Closing the bottom of an underwater battery canister is this part's job, for good: nobody opens that end again. The canister wall is PVC pipe, 250 mm outside, bored to 222 mm for the last 19 mm. A battery pack of 11.5 kg stands on the floor. It is 210 mm across and must stay centred. It must not turn either, or it would twist its lead; it has a socket of 6.5 mm, 5 mm deep, at 62 mm from its middle, for a 6 x 12 mm pin. Gas from the cells can raise the inside to 0.7 bar before a valve opens, and the sea is outside. Volume: 24 a year.

A joint that is never opened can be solvent-cemented, which needs the pipe's own material, PVC. The floor is turned from plate, since 24 a year don't pay for a mould.

A 14 mm disc covers the pipe's end, and a spigot of 221.8 mm enters the bore by 18 mm, with 0.1 mm a side for cement. At 0.7 bar the floor is pushed out with 2.7 kN. Spread over the spigot's wall, that is about 0.23 MPa of shear.

The spigot's top has a recess of 211 mm, 5 mm deep, that centres the pack. The pin goes into a 6.1 mm hole, 8 mm deep, and stands 4 mm proud, inside the pack's socket. That hole is blind, with 17 mm of PVC left under it, so it opens no way for water.

The part in FreeCAD (millimetres):

```python
"""Can floor."""

import FreeCAD as App
import Part
from FreeCAD import Vector

SPIGOT_PLAY = 0.4
CAN_D = 250
CAN_SEAT_D = 222
CAN_FLOOR_T, CAN_FLOOR_SPIGOT, CAN_CEMENT, PACK_RECESS = 14, 18, 0.2, (211, 5)  # the floor's recess centres the pack
PEG_R = 62
PEG_HOLE = 6.1
PEG_DEPTH = 8
LEAD_IN = 1


def bore(d, depth, top):
    """A plain hole's cutter, down from the point top."""
    return Part.makeCylinder(d / 2, depth, top - Vector(0, 0, depth))


def turned(profile):
    """A round piece from its half section (radius, z)."""
    points = [Vector(r, 0, z) for r, z in profile]
    face = Part.Face(Part.makePolygon(points + points[:1]))
    return face.revolve(Vector(0, 0, 0), Vector(0, 0, 1), 360)


def plug_profile(d, t, hole, length, inner=0, edge=LEAD_IN, play=SPIGOT_PLAY):
    """Half section of a disc on z = 0 with a spigot on top that enters a tube's bore."""
    r = (hole - play) / 2
    return [(inner, 0), (d / 2 - edge, 0), (d / 2, edge), (d / 2, t), (r, t), (r, t + length - LEAD_IN), (r - LEAD_IN, t + length), (inner, t + length)]


PACK_SEAT = CAN_FLOOR_T + CAN_FLOOR_SPIGOT - PACK_RECESS[1]
CAN_FLOOR = [(0, 0), *plug_profile(CAN_D, CAN_FLOOR_T, CAN_SEAT_D, CAN_FLOOR_SPIGOT, PACK_RECESS[0] / 2, play=CAN_CEMENT)[1:], (PACK_RECESS[0] / 2, PACK_SEAT), (0, PACK_SEAT)]

floor = turned(CAN_FLOOR)
floor = floor.cut(bore(PEG_HOLE, PEG_DEPTH, Vector(PEG_R, 0, PACK_SEAT)))
point_h = 0.3 * PEG_HOLE
point = Part.makeCone(0, PEG_HOLE / 2, point_h, Vector(PEG_R, 0, PACK_SEAT - PEG_DEPTH - point_h))  # the drill's point
floor = floor.cut(point).removeSplitter()

result = floor
Part.show(result)
```
